The controls of a magnetic drill sit on one flat panel. It lies flush in a recess 91.6 x 128.6 mm and 2 mm deep, with 13.3 mm corners, on four M4 screws at x ±35, y ±55 from the centre.

It carries, by body size and centre:
- motor switch, 22.8 x 45.8, snap-in, at (17, 26)
- magnet switch, 21.8 x 27.8, snap-in, at (17, -36)
- fuse holder, M12, at (17, -10)
- speed dial, M8 bush, at (-18, -37), with a 19 mm knob that turns 270°
- lamp, 8 mm, snap-in, at (-18, -11)
- earth tab for a 6.3 mm push-on connector, welded to the back, at (-18, 3)

The operator must be able to read the dial's setting after years of oily gloves. The panel is touchable, so it has to be earthed. Quantity: 3,000 a year.

A flat part with many openings is a laser job. I use 5052-H32 aluminium sheet, 2 mm thick to finish flush. It doesn't rust, and one connection earths all of it.

The outline is 91 x 128 mm with 13 mm corners, which leaves 0.3 mm all round. Switch openings are 23 x 46 and 22 x 28 mm, 0.1 mm a side over the bodies, so the snaps hold without rattle. The round holes are 12.2, 8.2 and 8 mm, and the screw holes 4.5 mm. The narrowest web, between fuse and magnet switch, is still 5.9 mm.

The dial's scale is engraved 0.3 mm deep, since a print would rub off. Its ring has a radius of 15.5 mm, and 13 ticks at 22.5° cover the 270°. They point inward and end 3 mm outside the knob, so it never hides them. The gap in the scale is at the bottom.

CAD program (FreeCAD, mm):

```python
"""Front panel."""

import FreeCAD as App
import Part
from FreeCAD import Vector

CLEAR = {3: 3.4, 4: 4.5, 5: 5.5, 6: 6.6}
PANEL_W = 91
PANEL_H = 128
PANEL_R = 13
PANEL_T = 2
PANEL_SCREWS = [(x, z) for x in (-35, 35) for z in (-55, 55)]
SWITCH_X, MOTOR_SWITCH_Z, FUSE_Z, ROCKER_Z, DIAL_X, DIAL_Z, LAMP_Z = 17, 26, -10, -36, -18, -37, -11
MOTOR_CUTOUT, ROCKER_CUTOUT, FUSE_HOLE, DIAL_HOLE, LAMP_HOLE = (23, 46), (22, 28), 12.2, 8.2, 8
DIAL_R = 15.5
TICK_L = 3
TICK_W = 0.3
TICKS = 13
DIAL_SWEEP = 270


def hole(x, y, diameter):
    return Part.makeCylinder(diameter / 2, PANEL_T + 2, Vector(x, y, -1))


def cutout(x, y, size):
    w, h = size
    return Part.makeBox(w, h, PANEL_T + 2, Vector(x - w / 2, y - h / 2, -1))


def front_panel_blank():
    panel = Part.makeBox(PANEL_W, PANEL_H, PANEL_T, Vector(-PANEL_W / 2, -PANEL_H / 2, 0))
    corners = [e for e in panel.Edges if abs(e.tangentAt(e.FirstParameter).z) > 0.99]
    panel = panel.makeFillet(PANEL_R, corners)
    openings = [hole(x, z, CLEAR[4]) for x, z in PANEL_SCREWS]
    openings += [
        cutout(SWITCH_X, MOTOR_SWITCH_Z, MOTOR_CUTOUT),
        cutout(SWITCH_X, ROCKER_Z, ROCKER_CUTOUT),
        hole(SWITCH_X, FUSE_Z, FUSE_HOLE),
        hole(DIAL_X, DIAL_Z, DIAL_HOLE),
        hole(DIAL_X, LAMP_Z, LAMP_HOLE),
    ]
    return panel.cut(openings)


dial = Vector(DIAL_X, DIAL_Z, PANEL_T - 0.3)
ring = Part.makeCylinder(DIAL_R + TICK_W / 2, 0.3, dial).cut(
    Part.makeCylinder(DIAL_R - TICK_W / 2, 0.3, dial)
)
tick = Part.makeBox(TICK_L, TICK_W, 0.3, dial + Vector(DIAL_R - TICK_L, -TICK_W / 2, 0))
ticks = [
    tick.rotated(dial, Vector(0, 0, 1), 90 - DIAL_SWEEP / 2 + i * DIAL_SWEEP / (TICKS - 1))
    for i in range(TICKS)
]

result = front_panel_blank().cut(ring.multiFuse(ticks).removeSplitter()).removeSplitter()
Part.show(result)
```
